Five cables and hoses, which together fill a circle of Ø17.3, pass through a robot's forearm joint. Round them spins a reducer input with a Ø21 bore, at about 4300 rpm, and the lines must never touch it. The part turns with the forearm. Lengths are from the floor of its seat there, Ø38 H7 and 3 mm deep. The reducer's output face, with a Ø26.8 hole, is bolted on at 3, and the spinning bore ends at 63, at the back of a belt pulley. The heads of the pulley's six M3 screws stand out behind it to 66, and turn with it from a radius of 11 outward. The lines twist ±160° over the 215 mm between their clips, one on each side of the part. It's dry in there, and 300 a year are needed.

Between lines that fill Ø17.3 and a bore of Ø21 there is room for a thin wall and little else. The tube is Ø18 inside and Ø20 outside: 1 mm of wall, with 0.5 mm a side to the spinning input. To hold that gap it must be straight and stiff, so it is metal, turned from 6061 bar.

It is held at one end only. A 3 mm collar, Ø37.97, centres it in the seat, and the reducer's output face traps it there, so it needs no screws. The tube is 69 mm long and ends 6 mm behind the pulley, so that the lines can't drop on to the turning edge of its bore. For that edge alone 66 mm would do. But that is level with the pulley's screw heads, which spin only 1 mm outside the tube, and a line that sags over its end could touch them; at 69 mm it ends 3 mm behind the heads. The thinnest line, an earth wire, is laid to turn aside at about 66 mm, and would press on the tube's rim. The harness's designer is asked to move that bend 3 mm back.

The lines rub as they twist. The bore is therefore chamfered at both ends, 1 mm at the collar and 0.3 mm at the thin rear end, and the whole tube is anodised for a hard, smooth surface.

The model, in CadQuery:

```python
"""J4 cable tube."""

import cadquery as cq

LEAD_IN = 0.5
SLIP = 0.03
O_RING_GROOVE = 1.5
COLLAR_THICK = 3
TUBE4_D, TUBE4_BORE, TUBE4_COLLAR, TUBE4_LENGTH = 20, 18, 38, 69  # it ends 3 behind the pulley's screw heads


def tube_profile(d, bore, collar, length, o_ring=0):
    """Heights are from the seat's floor. o_ring: the bore of an O-ring in a rebate on the collar; 0 leaves the rebate out, as on this tube."""
    r, inside, c, step = d / 2, bore / 2, (collar - SLIP) / 2, COLLAR_THICK - O_RING_GROOVE
    edge = min(LEAD_IN, (r - inside) / 3)
    corner = [(c, step), (o_ring / 2 - 0.3, step), (o_ring / 2 - 0.3, COLLAR_THICK)] if o_ring else [(c, COLLAR_THICK)]
    return [(inside + 1, 0), (c - LEAD_IN, 0), (c, LEAD_IN), *corner, (r, COLLAR_THICK), (r, length - 3 * edge), (r - edge, length),
            (inside + edge, length), (inside, length - edge), (inside, 1)]


TUBE4_PROFILE = tube_profile(TUBE4_D, TUBE4_BORE, TUBE4_COLLAR, TUBE4_LENGTH)

tube = cq.Workplane("XZ").polyline(TUBE4_PROFILE).close().revolve(360, (0, 0, 0), (0, 1, 0))

result = tube
```
